A robot's forearm link starts at a rolling elbow joint and ends at the wrist, 334 mm further on. The elbow's output flange is 92 mm across and 4 mm thick, with a pilot of 63.9 mm that stands 2 mm proud. It is held by ten M4 x 12 screws with 0.8 mm washers on a 79 mm circle, at 30° steps without 0° and 180°, where two keys 5 mm square lie half in each part from 33.5 to 45.5 mm radius. At the wrist end a flange brings a spigot 63.94 mm across and 20 long, with four M4 cross threads halfway along it, at 45° to the elbow's keys; its shoulder is 73 mm across. Expect 204 N m at peak, bending or twisting. Wires pass through the middle. Yearly need: 60.

The elbow end needs a thick wall for threads and the wrist end doesn't, so a taper suits both. The tube goes from 92 mm to 72 mm over 210 mm and then runs straight. It is turned from seamless 6061-T6 with a 63.5 mm bore.

At the elbow the wall is 14.25 mm. That holds the ten M4 threads directly, 8.6 mm deep for screws that reach in 7.2, and saves a separate flange with its bond. A 64 mm recess, 3 mm deep, takes the pilot. Two keyways open at the rim carry the twist: 204 / 0.0395 / 2 = 2.6 kN each, about 110 MPa on their sides.

The wrist end has a 64 mm seat, 21 mm deep, for a bonded spigot, with four countersunk M4 holes. The thinnest plain section is at the ring groove where the taper ends, 3.65 mm; all 204 N m in bending there give 204,000 / 12,300 = 17 MPa.

CAD program (build123d, mm):

```python
"""Forearm tube. z = 0 is its elbow face, and its wrist end lies at z = -334."""

from functools import cache
from math import cos, radians, sin
from build123d import *

PITCH = {2: 0.4, 2.5: 0.45, 3: 0.5, 4: 0.7, 5: 0.8, 6: 1, 8: 1.25, 12: 1, 16: 2, 20: 1.5}
CORE = {2: 1.6, 2.5: 2.05, 3: 2.5, 4: 3.3, 5: 4.2, 6: 5, 8: 6.8, 12: 11, 16: 14, 20: 18.5}
CLEAR = {2: 2.4, 2.5: 2.9, 3: 3.4, 4: 4.5, 5: 5.5, 6: 6.6, 8: 9}
SINK = 2.24  # ISO 10642 head, in diameters
POINT = 0.182  # a 140 degree drill point, in diameters
BEARINGS = {6801: (12, 21, 5), 6803: (17, 26, 5), 6805: (25, 37, 7), 6807: (35, 47, 7)}
WASHERS = {3: (7, 0.5), 4: (9, 0.8), 5: (10, 1)}  # ISO 10673 type N: across and thick
SLIP = 0.04
EASY = 0.1
LEAD_IN = 0.5


class JointSize:
    """One size of joint. z runs from the output face toward the cap, and the side port looks along +x."""

    def __init__(self, **sizes):
        vars(self).update(sizes)
        self.flange_r = self.port_r - 1
        self.room_r = self.r - WALL
        self.shoulder_z = self.gear_z + self.seal_plate
        self.floor_z = self.web_z + BEARINGS[self.rear_bearing][2] + BEARING_LIP
        self.board_z = self.floor_z + LOWER_PILLAR
        self.tether_z = self.board_z + BOARD + UPPER_PILLAR
        self.boss_at, self.pillar_at = self.r - 8, self.r - 8.5
        self.channel_at = self.room_r - self.channel_d / 2 - 0.2
        self.lead_at = self.room_r - LEAD_POCKET / 2 - self.lead_inset
        self.fix_seat_z = self.shoulder_z + 2 * self.screw - self.fix_length
        self.out_seat_z = self.out_screw + 0.2 - PILOT
        self.nose_z, self.dowel_z = self.mouth_z + NOSE, self.cup_z + self.hub - 0.2 - self.dowel_length
        self.taper_z = self.port_z - self.port_r - 1
        self.stack_z = self.web_z - END_WINDING
        self.groove_z, self.groove_radii = self.shoulder_z - self.winding_groove, (self.rotor_d / 2, self.stator_d / 2 - 1)
        self.wave_z, self.wave_bore = self.gear_z - self.spline, self.shaft_d - 1
        self.star_r, self.ring_z = self.star_seat / 2 + SLIP_RING + STAR_WALL, self.floor_z + 3.2
        self.retainer_z = self.tether_z + TETHER + SPACER
        self.shaft_bush_z = self.retainer_z + RETAINER + 1 - BUSH
        self.coupling_depth = self.coupling_length - self.plate - WASHERS[self.screw][1] + 2 * PITCH[self.screw]
        self.key_at = self.neck_r + 1.5
        self.key_length = self.flange_r - BAND_SQUEEZE - self.key_at


WALL, PILOT, RECESS, BEARING_LIP = 4, 2, 3, 2
LOWER_PILLAR, UPPER_PILLAR, BOARD, TETHER = 8, 12, 1.6, 0.61
END_WINDING = 4
LEAD_POCKET = 12
BUSH = 6
NOSE = 2
KEY_ANGLES = (0, 180)
COUPLING_ANGLES = [angle for angle in range(0, 360, 30) if angle not in KEY_ANGLES]
BAND_SQUEEZE = 0.5
SPACER = 4
RETAINER = 1.52
STAR_WALL = 2.5
SLIP_RING = 0.5
MEDIUM = JointSize(
    name="Medium", r=52, port_r=47, port_z=60, port_x=56, mouth_z=10, rim_z=114, top_z=138, crown_r=35,
    plate=4, neck_r=32, keyhole_at=39.5, screw=4, coupling_length=12, key=5, out_screw=6, out_at=15, out_length=30,
    dowel=5, dowel_at=16, dowel_length=20,
    gear=25, gear_kind="high-torque cup type", seat_r=45, fix_at=40, fix_length=50, cup_z=24, gear_z=55, spline=11, cup_r=31.5, hub_r=20, hub=4, clamp=7, race_r=31, roller=5,
    seal_plate=5, winding_groove=2.5, seal_d=37, web_z=85, stator_d=69, rotor_d=50, rotor_length=20, shaft_d=30, star_seat=22, cable_bore=13,
    front_bearing=6803, rear_bearing=6805, brake_at=32, ring_r=21, encoder_r=19, channel_d=11, bush_bore=3.8, port_hole=(19, 6), lead_inset=3.5, lead_notch=2,
    ratio=100, motor_nm=1.24, motor_rpm=3000, motor_amps=7.5, rated=99, peak=204, tilt=155, plug="VH", plug_at=27, fuse_amps=(),
    grams=dict(stator=250, rotor=130, spline=250, cup=60, wave=140, outer=680, inner=260))
SMALL = JointSize(
    name="Small", r=40, port_r=37, port_z=52, port_x=44, mouth_z=8, rim_z=95, top_z=119, crown_r=26,
    plate=3, neck_r=24, keyhole_at=31, screw=3, coupling_length=10, key=3, out_screw=4, out_at=11, out_length=25,
    dowel=3, dowel_at=12, dowel_length=16,
    gear=17, gear_kind="cup type", seat_r=35, fix_at=31, fix_length=40, cup_z=19, gear_z=44, spline=8, cup_r=21.5, hub_r=15, hub=3, clamp=5, race_r=24, roller=3,
    seal_plate=5, winding_groove=0, seal_d=32, web_z=70, stator_d=50, rotor_d=31, rotor_length=14, shaft_d=25, star_seat=16, cable_bore=9,
    front_bearing=6801, rear_bearing=6803, brake_at=24, ring_r=16, encoder_r=15, channel_d=9.5, bush_bore=3.2, port_hole=(16, 3), lead_inset=1, lead_notch=2,
    ratio=100, motor_nm=0.35, motor_rpm=3000, motor_amps=2.2, rated=24, peak=54, tilt=60, plug="XH", plug_at=20.5, fuse_amps=(5, 2.5),
    grams=dict(stator=115, rotor=25, spline=135, cup=28, wave=45, outer=360, inner=120))
FOREARM = 450
COLLAR, TUBE_SPIGOT = 4, 20
TUBE_SEAM, TUBE_SEAM_DEPTH = 2, 0.6  # the ring where a tube's taper ends
TUBE_SCREW_ANGLES = (45, 135, 225, 315)
FORE_SPAN = FOREARM - MEDIUM.port_z - SMALL.port_x
FORE_TUBE = FORE_SPAN - SMALL.mouth_z - COLLAR
FORE_ROOT_R, FORE_TIP_R, FORE_TAPER = 46, 36, 210
FORE_BORE, FORE_SEAT = 63.5, 2 * MEDIUM.neck_r
DOWN = (Align.CENTER, Align.CENTER, Align.MAX)


def polar(radius, angle, z=0):
    return radius * cos(radians(angle)), radius * sin(radians(angle)), z


def around(radius, angles, z=0):
    return [Pos(polar(radius, angle, z)) for angle in angles]


def facing(point, way):
    return Plane(point, z_dir=way).location


def half_section(*corners):
    """A turned piece's outline, as (radius, z) corners."""
    with BuildSketch(Plane.XZ) as section:
        with BuildLine():
            Polyline(*corners, close=True)
        make_face()
    return section.sketch


def ring_section(inner, outer, z0, z1):
    return half_section((inner, z0), (outer, z0), (outer, z1), (inner, z1))


def holes(places, d, depth):
    """Flat-bottomed or through holes, each into its place's -z."""
    with Locations(*places):
        Cylinder(d / 2, depth, align=DOWN, mode=Mode.SUBTRACT)


def drilled(places, d, depth):
    holes(places, d, depth)
    with Locations(*[at * Pos(0, 0, -depth) for at in places]):
        Cone(0, d / 2, POINT * d, align=DOWN, mode=Mode.SUBTRACT)


def tapped(places, d, depth):
    drilled(places, CORE[d], depth + 2 * PITCH[d])
    holes(places, d, depth)


def keyway(j, inset=0):
    """A radial keyway, shut toward the pilot and open at the rim; or a line that runs inset inside it."""
    length = j.key_length + 3 * j.key
    with BuildSketch() as slot:
        with Locations((j.key_at - 0.2 + length / 2, 0)):
            SlotOverall(length - 2 * inset, j.key + SLIP - 2 * inset)
    return slot.sketch


def keyways(j, face=Pos()):
    """Half of each key lies in either face of a coupling."""
    for angle in KEY_ANGLES:
        extrude(face * Rot(0, 0, angle) * keyway(j), (j.key + EASY) / 2, both=True, mode=Mode.SUBTRACT)


def coupling_seat(j, face=Pos()):
    tapped([face * at for at in around(j.keyhole_at, COUPLING_ANGLES)], j.screw, j.coupling_depth)
    keyways(j, face)


def radial(radius, z):
    return [facing(polar(radius, angle, z), polar(1, angle)) for angle in TUBE_SCREW_ANGLES]


def forearm_tube_screws():
    return radial(FORE_TIP_R - 0.3, TUBE_SPIGOT / 2 - FORE_TUBE)


def sunk_in_tube(places):
    holes(places, CLEAR[4], 20)
    with Locations(*[at * Pos(0, 0, 1) for at in places]):
        Cone(2, SINK * 2 + 1, SINK * 2 - 1, align=DOWN, mode=Mode.SUBTRACT)


def tube_seam(radius, z):
    revolve(ring_section(radius - TUBE_SEAM_DEPTH, radius + 1, z - TUBE_SEAM / 2, z + TUBE_SEAM / 2), mode=Mode.SUBTRACT)


@cache
def make_forearm_tube():
    seat, bore, depth = FORE_SEAT / 2, FORE_BORE / 2, TUBE_SPIGOT + 1
    with BuildPart() as part:
        revolve(half_section((seat + LEAD_IN, 0), (FORE_ROOT_R, 0), (FORE_TIP_R, -FORE_TAPER), (FORE_TIP_R, -FORE_TUBE), (seat + LEAD_IN, -FORE_TUBE),
                             (seat, LEAD_IN - FORE_TUBE), (seat, depth - FORE_TUBE), (bore, depth - FORE_TUBE), (bore, -RECESS), (seat, -RECESS), (seat, -LEAD_IN)))
        tube_seam(FORE_TIP_R, -FORE_TAPER)
        sunk_in_tube(forearm_tube_screws())
        coupling_seat(MEDIUM)
    return part.part


result = make_forearm_tube()
```
